Two of these in each microphone, 6,000 a year, are the pivots on which its head tilts and the bolts that clamp it. Measured outward from a flat seat on the zinc body, there is an M5 thread 10 mm deep behind the seat, a yoke arm with a 6.3 mm hole from 0.9 to 3.4 mm, then a 1.5 mm washer, a 0.5 mm disc spring and another 1.5 mm washer, and from 6.9 mm a knob with an M6 thread 7 mm deep. Both washers have holes 6.2 mm round and 5.2 mm across flats and must turn with the head, never with the knob. The clamp pulls with 270 N, and a push on the head can put 470 N across the pivot at the arm.

The stud must be fast in the body, round in the arm and flat-sided in the washers. Its 9 mm M5 tail screws in until the 6 mm shank seats, and is set with thread locker, as a knob turned back also tends to unscrew the stud. A neck 4 mm in diameter and 1.5 mm long lets the thread run out first.

The shank is 13 mm long, so it enters the knob by 6.1 mm and stops 0.9 mm short of its bottom. Two flats, 5 mm apart, run 10.5 mm back from the tip and end 2.5 mm from the seat. That is inside the arm, so the washers sit wholly on the flats while the arm still has round shank to turn on.

The neck is the weakest place: 470 N x 3.2 mm / 6.28 mm³ = 240 MPa in bending, even if the shoulder gives no support. The clamp's pull adds 270 N / 12.6 mm² = 21 MPa, which makes 261 MPa. C45 steel carries that. It is turned, the flats are milled, and it is zinc plated.

The model, in CadQuery:

```python
"""Stud."""

import cadquery as cq

STUD_D = 6
STUD_L = 13
STUD_TAIL = 9
STUD_NECK = (4, 1.5)
STUD_CHAMFER = 0.6
FLATS = 5
FLATS_L = 10.5

flats = (
    cq.Workplane("XY", origin=(0, 0, STUD_L))
    .rarray(1, FLATS + STUD_D, 1, 2)
    .rect(STUD_D, STUD_D)
    .extrude(-FLATS_L)
)

result = (
    cq.Workplane("XY")
    .circle(STUD_D / 2)
    .extrude(STUD_L)
    .faces("<Z")
    .workplane()
    .circle(STUD_NECK[0] / 2)
    .extrude(STUD_NECK[1])
    .faces("<Z")
    .workplane()
    .circle(2.5)
    .extrude(STUD_TAIL - STUD_NECK[1])
    .faces("<Z or >Z")
    .edges()
    .chamfer(STUD_CHAMFER)
    .cut(flats)
)
```
